Behind a nursery tractor hangs an arch that carries a row sprayer. Its level beam and its two upright outer legs are 100 mm square tubes with 5 mm walls, and a piece is missing at each corner.

Seen from behind, measure from the tractor's middle and from the ground. The beam's centre line lies at height 2,050 and ends 594 mm out. The leg's centre line stands 814 mm out and ends at 1,830. You may cut the tubes' ends to suit.

The leg carries a spraying unit 930 mm out and 265 mm behind the arch. It loads the arch with 2 kN downward, and soil drag adds 0.8 kN rearward at ground level. Hydraulic hoses will be tied along the tubes and dislike sharp turns. Twenty a year.

Drag at the ground twists this corner more than the weight bends it, so an open section or a pair of plates would be a poor choice. I carry the square tube through: 100 × 100 × 5 in S355, sawn and welded.

The two given ends lie 220 mm apart both sideways and in height. A straight piece between them therefore runs at 45° and is 311 mm long on its centre line. Both its ends are cut at 22.5°, and so are its neighbours'. The faces then match all round, and one saw setting serves all four joints.

Hoses tied along it turn twice by 45° instead of once by 90°.

At the beam's end the drag gives 0.8 kN × 2.05 m = 1.6 kN m and the weight 2 kN × 0.34 m = 0.7 kN m. Even simply added, 2.3 kN m on 54 cm³ is only 43 MPa.

CAD program (CadQuery, mm):

```python
"""Arch shoulder, laid along z: the origin is the end of the beam's centre line, z runs down to the leg, and x points up and outward, to the outside of the bend."""

import math
import cadquery as cq

ARCH = (100, 100, 5)
SHOULDER_RUN = 220


def tan(degrees):
    return math.tan(math.radians(degrees))


def cos(degrees):
    return math.cos(math.radians(degrees))


def tube(section, long, start=0, end=0):
    """A hollow section along z from 0; a mitre moves its end by tan(mitre) * x."""
    wide, high, wall = section
    blank = cq.Workplane("XY", origin=(0, 0, -wide))
    length = long + 2 * wide
    outside = blank.rect(wide, high).extrude(length).edges("|Z").fillet(2 * wall)
    inside = blank.rect(wide - 2 * wall, high - 2 * wall).extrude(length).edges("|Z").fillet(wall)
    mitred = (
        cq.Workplane("XZ")
        .polyline([
            (-wide, -wide * tan(start)),
            (wide, wide * tan(start)),
            (wide, long + wide * tan(end)),
            (-wide, long - wide * tan(end)),
        ])
        .close()
        .extrude(high, both=True)
    )
    return outside.cut(inside).intersect(mitred)


shoulder = tube(ARCH, SHOULDER_RUN / cos(45), -22.5, 22.5)

result = shoulder
```
